- The front length of the moulded frame between a chest and its bracket feet. It is seen, in dark red cherry.
- Datum: the middle of the chest's lower front edge; x across, y back, z up.
- Above: the chest's 18 mm bottom panel, from y 12 back, to be held down. A drawer front passes 4 mm above z 0, so nothing may rise over z 0.
- Ends: two side lengths of the same section meet it at 90°, with the frame's corners at x ±480, y −6.
- Below: at each end a foot board 38 mm thick, from x ±508 inward for 180 mm, with its outer face at y −34.
- Load: up to 1.1 kN at each front foot.
- Humidity 30% to 65%.
- 400 a year.

Cherry with its grain along the length keeps the mitres' spacing and takes a crisp profile. The section is 30 mm thick and 98 mm wide. Of this, 28 mm stands out to meet the feet's faces and 70 mm reaches inward, mostly under the chest, where two screws from the bottom panel can hold it. Their pilots are 25 mm deep.

The ends are mitred on the saw, which hides the end grain at the corners. Two 8 mm dowels across each mitre locate it and back up the glue. The profile of ovolos and a cove steps outward all the way down, so a router cuts it along the length with no undercut.

Four more dowel holes in the underside take the foot boards. They are 17 mm deep and leave 5.5 mm of wood at the thinnest, toward the cove of the profile.

CAD program (FreeCAD, mm):

```python
"""Base front. y = 0 is the line of the frame's corners, 6 mm in front of the brief's datum; z = 0 is the underside, 30 mm below it."""

import math
import FreeCAD as App
import Part
from FreeCAD import Vector

WIDTH, CHEST_FRONT = 960, -20
LIPPING = 12
LARGE_PILOT = 2.8
FRAME_PILOT_DEPTH = 25
DOWEL_HOLE = 8
DOWEL_DEPTH = 17
FRONT_SCREWS = [(x, 20) for x in (-260, 260)]  # from a panel's front edge, into its moulding frame
THICK, FRONT = 30, -26
STEPS = [("out", 5), ("ovolo", 4), ("cove", 4), ("out", 2), ("ovolo", 10), ("down", 2), ("ovolo", 3)]
INSET, FRAME_DOWELS = 70, (22, 48)  # the frames reach in under the case
FOOT_T = 38
FOOT_OUT = 28
FOOT_DOWELS = (65, 125)
FOOT_DOWEL_Z = 16


def profile_points():
    """Each step of the profile with the point (y, z) at which it ends."""
    y, z, points = 0, THICK, []
    for kind, size in STEPS:
        y, z = y - size * (kind != "down"), z - size * (kind != "out")
        points.append((kind, size, y, z))
    return points


x0, x1 = -WIDTH / 2, WIDTH / 2
points = profile_points()
nose = points[-1][2]

corners = [Vector(-WIDTH, y, z) for y, z in [(nose, 0), (INSET, 0), (INSET, THICK), (0, THICK)]]
edges = [Part.LineSegment(a, b).toShape() for a, b in zip(corners, corners[1:])]
start = corners[-1]
for kind, size, y, z in points:
    end = Vector(-WIDTH, y, z)
    reach = size * math.sqrt(0.5)
    if kind == "ovolo":
        middle = Vector(-WIDTH, start.y - reach, end.z + reach)
        edges.append(Part.Arc(start, middle, end).toShape())
    elif kind == "cove":
        middle = Vector(-WIDTH, end.y + reach, start.z - reach)
        edges.append(Part.Arc(start, middle, end).toShape())
    else:
        edges.append(Part.LineSegment(start, end).toShape())
    start = end
edges.append(Part.LineSegment(start, corners[0]).toShape())
profile = Part.Face(Part.Wire(edges))

outline = [(x0 + nose, nose), (x1 - nose, nose), (x1 - INSET, INSET), (x0 + INSET, INSET)]
outline = [Vector(x, y, 0) for x, y in outline]
mitred = Part.Face(Part.makePolygon(outline + outline[:1])).extrude(Vector(0, 0, THICK))
moulding = profile.extrude(Vector(2 * WIDTH, 0, 0)).common(mitred)

ahead = CHEST_FRONT + LIPPING - FRONT
holes = [
    Part.makeCylinder(LARGE_PILOT / 2, FRAME_PILOT_DEPTH, Vector(x, ahead + y, THICK), Vector(0, 0, -1))
    for x, y in FRONT_SCREWS
]

for end in (-1, 1):
    for y in FRAME_DOWELS:
        centre = Vector(end * (WIDTH / 2 - y), y, THICK / 2)
        holes.append(Part.makeCylinder(DOWEL_HOLE / 2, DOWEL_DEPTH, centre, Vector(-end, -1, 0)))

starts = x0 - FOOT_OUT, x1 + FOOT_OUT
foot_y = FOOT_T - FOOT_OUT - FOOT_DOWEL_Z
for d in FOOT_DOWELS:
    for x in (starts[0] + d, starts[1] - d):
        holes.append(Part.makeCylinder(DOWEL_HOLE / 2, DOWEL_DEPTH, Vector(x, foot_y, 0)))

result = moulding.cut(holes).removeSplitter()
Part.show(result)
```
